Two of these pieces carry a drone on its skids, one ahead of the camera and one behind. Datum: the middle of the piece at the top, on its axis; x across, z up, mm.

Clamps of 19.05 bore hold it under the belly, between x = 43 and 59 on both sides. The skids' axes lie at x = ±263, z = −289.5. There it enters fittings of 19.2 bore that lean 4° from upright, feet outward, and bottoms 7 above the skid's axis. From x = 160 outward, blades sweep about 30 above the datum. An aerial lead 1.8 thick must run inside the rear one, in at x = −25 and out on the inner side of the −x foot, 33 above the skid's axis, both through slit rubber bushes made for 4 mm holes. Front and rear must be interchangeable.

The aircraft weighs 10.1 kg with camera and lands level at 0.7 m/s. Rain and mud. 400 a year.

A leg that must spring, hold a lead and fit round clamps is best as one bent tube: 6061-T6, 19.05 × 1.6 mm, painted.

The top stays straight to x = ±63, so the clamps grip a true cylinder. A 66° bend on 180 mm radius and a 20° bend on 380 mm then bring each leg to 4° from upright, well below the blades. Such wide radii, over nine diameters, keep the tube round. A straight end enters the fitting.

Standing still, each foot takes 25 N. At the clamp that is 25 × 204 mm over 353 mm³, or 14 MPa, so yield lies about 19 times higher. That reserve is there to absorb the landing.

The lead's 4 mm holes lie in the side of the crown, where bending hardly stresses it, and low on the foot, where the moment is small. Both arches have them. Left open, they don't drain the tube: the +x leg has no low hole and could collect some 70 ml of rain, and the −x leg keeps what lies in the last 24 mm below its hole. So push-in rubber plugs close both 4 mm holes of the front arch. In the rear one, once the lead is in, neutral-cure silicone, which doesn't attack aluminium, seals the bushes, their slits and the gap round the lead. Whoever changes the lead cuts the silicone away and seals afresh.

The model, in CadQuery:

```python
"""Arch."""

import math
import cadquery as cq

COAX_BELLY_AT = (-25, 125)
ARCH_D = 19.05
ARCH_WALL = 1.6
ARCH_FLAT = 63
ARCH_BENDS, ARCH_SHIN = [(66, 180), (20, 380)], 54.8  # angle and radius from the crown down; the straight to the skid's axis
COAX_HOLE, COAX_EXIT = 4, 33  # the exit lies so far above the skid's axis; in the front arch both holes are plugged, in the rear one their bushes are sealed
TEE_FLOOR = 7


def leg_line(shin):
    """The arch's centre line from the middle of its crown down to the end of its shin at +x, in the plane y = 0."""
    line = cq.Workplane("XZ").line(ARCH_FLAT, 0)
    slope = 0
    for angle, radius in ARCH_BENDS:
        start, slope = slope, slope + math.radians(angle)
        line = line.tangentArcPoint(
            (radius * (math.sin(slope) - math.sin(start)), radius * (math.cos(slope) - math.cos(start)))
        )
    return line.line(shin * math.cos(slope), -shin * math.sin(slope)).wire().val()


def foot_place(side):
    """On the skid's axis, with z up along the leg."""
    leg = leg_line(ARCH_SHIN)
    foot = leg.endPoint()
    slope = math.radians(sum(angle for angle, _ in ARCH_BENDS))
    down = cq.Vector(math.cos(slope), 0, -math.sin(slope))
    return cq.Plane(
        origin=(side * foot.x, 0, foot.z),
        xDir=(-down.z, 0, side * down.x),
        normal=(-side * down.x, 0, -down.z),
    )


# In the side of the crown, where bending doesn't stress it, and on the inner side of one foot.
crown_hole = (
    cq.Workplane("XZ", origin=(COAX_BELLY_AT[0], ARCH_D / 2, 0))
    .circle(COAX_HOLE / 2)
    .extrude(3)
)
foot = foot_place(-1)
foot_hole = (
    cq.Workplane(cq.Plane(foot.toWorldCoords((ARCH_D / 2, 0, COAX_EXIT)), xDir=foot.zDir, normal=foot.xDir))
    .circle(COAX_HOLE / 2)
    .extrude(-3)
)

arch = (
    cq.Workplane("YZ")
    .circle(ARCH_D / 2)
    .circle(ARCH_D / 2 - ARCH_WALL)
    .sweep(leg_line(ARCH_SHIN - TEE_FLOOR))
    .mirror("YZ", union=True)
    .cut(crown_hole)
    .cut(foot_hole)
)

result = arch
```
